Six of these posts join a quadcopter's deck to the top plate that carries its battery, holding the two faces 21.5 mm apart. An M3 screw enters each end on the post's axis: 5.2 mm deep from below, where it also clamps an arm root, and up to 5.7 mm from above. Tightened fully, the lower screw pulls with about 1,500 N. It carries thread lock, and the upper screw a low-strength one. The top plate must come off without disturbing the arm. Motors shake the frame constantly, and every gram counts. At 1,500 craft a year, the need is 9,000.

I turn the post from 6061-T6 bar, 5.5 mm round and 21.5 mm long, and anodise it. Each end is tapped M3 to 8 mm. That is more than either screw enters, so neither runs out of thread. The 2.5 mm tapping bore goes right through, and its middle 5.5 mm stays unthreaded. The screws never meet: their tips stay at least 10.6 mm apart. A round post could turn with the upper screw and slacken the arm, but the upper screw's weaker thread lock gives way first, so it can be taken out by itself.

The full diameter is needed only where the post bears on the plates. After 1 mm it tapers over 1.5 mm to a 4.6 mm waist, which saves about 0.3 g a post. The waist leaves 0.8 mm of wall round the thread, or 9.5 mm² of metal. Even if all 1,500 N reached it, the stress would be 157 MPa, below the alloy's yield of about 275 MPa.

Both ends are the same, so the post can't be fitted upside down. A 0.2 mm chamfer breaks the edges.

The part in CadQuery (millimetres):

```python
"""Standoff."""

import cadquery as cq

PITCH = {2: 0.4, 2.5: 0.45, 3: 0.5}
standoff_h = 21.5
standoff_d, standoff_waist, standoff_end, standoff_cone = 5.5, 4.6, 1, 1.5
standoff_thread = 8  # M3 at both ends
standoff_chamfer = 0.2


def spacer(outside, length, d, thread):
    """A turned spacer on z = 0, tapped at both ends; outside is its lower half as (radius, z)."""
    half = [((d - PITCH[d]) / 2, thread), (d / 2, thread), (d / 2, 0), *outside]
    return (
        cq.Workplane("XZ")
        .polyline(half + [(r, length - z) for r, z in half[::-1]])
        .close()
        .revolve(360, (0, 0, 0), (0, 1, 0))
    )


def chamfered(d):
    return [(d / 2 - standoff_chamfer, 0), (d / 2, standoff_chamfer)]


standoff_side = [*chamfered(standoff_d), (standoff_d / 2, standoff_end), (standoff_waist / 2, standoff_end + standoff_cone)]


def make_standoff():
    return spacer(standoff_side, standoff_h, 3, standoff_thread)


result = make_standoff()
```
